Fitters tilt and steer a stone-slab lifter by a cross handle at the front of its bracket, 256 mm from the tilt axis. Design that handle.

- It passes through two steel side plates with 21.6 mm holes. Their outer faces are 76.2 apart, and it is fixed to both.
- There must be room for a gloved hand, at least 120 mm, outside each plate.
- A fitter may pull 500 N at either end.
- The slab lifter works in rain and slurry, and the handle is painted with the bracket.
- 60 a year.

The holes suit half-inch pipe, 21.3 outside, which is also a comfortable grip in gloves. I saw it from mild steel stock, and it is welded to both plates.

At 380 long it leaves 152 outside each plate, enough for a hand with some space beside the weld. With 500 N at the tip the moment at the plate is 76 N m. A wall of 2.6 gives a section modulus of 639 mm³, so the stress is about 120 MPa, half the yield of S235. A solid bar would only add weight.

The ends stay open, so water runs out and no caps are needed. An open sawn end has a sharp inner edge that cuts fingers and sheds paint. Both mouths are therefore countersunk 0.8 before the bracket is painted. The outer edge of each end, left square, would be just as sharp and nearer the hand. It is chamfered 0.8 as well before painting, which leaves 1.0 of the wall flat between the two chamfers.

The part in build123d (millimetres):

```python
"""Grip tube."""

from build123d import *

CUT = Mode.SUBTRACT
GRIP_D = 21.3
GRIP_WALL = 2.6
GRIP_L = 380
GRIP_BORE, GRIP_EDGE = GRIP_D - 2 * GRIP_WALL, 0.8


def rims(builder, d):
    return builder.edges().filter_by(GeomType.CIRCLE).filter_by(lambda edge: abs(edge.radius - d / 2) < 1e-4)


def tube(d, wall, length):
    with BuildPart() as piece:
        with BuildSketch():
            Circle(d / 2)
            Circle(d / 2 - wall, mode=CUT)
        extrude(amount=length)
    return piece.part


with BuildPart() as grip:
    add(tube(GRIP_D, GRIP_WALL, GRIP_L))
    chamfer(rims(grip, GRIP_BORE) + rims(grip, GRIP_D), GRIP_EDGE)  # hands slide over the open ends

result = grip.part
```
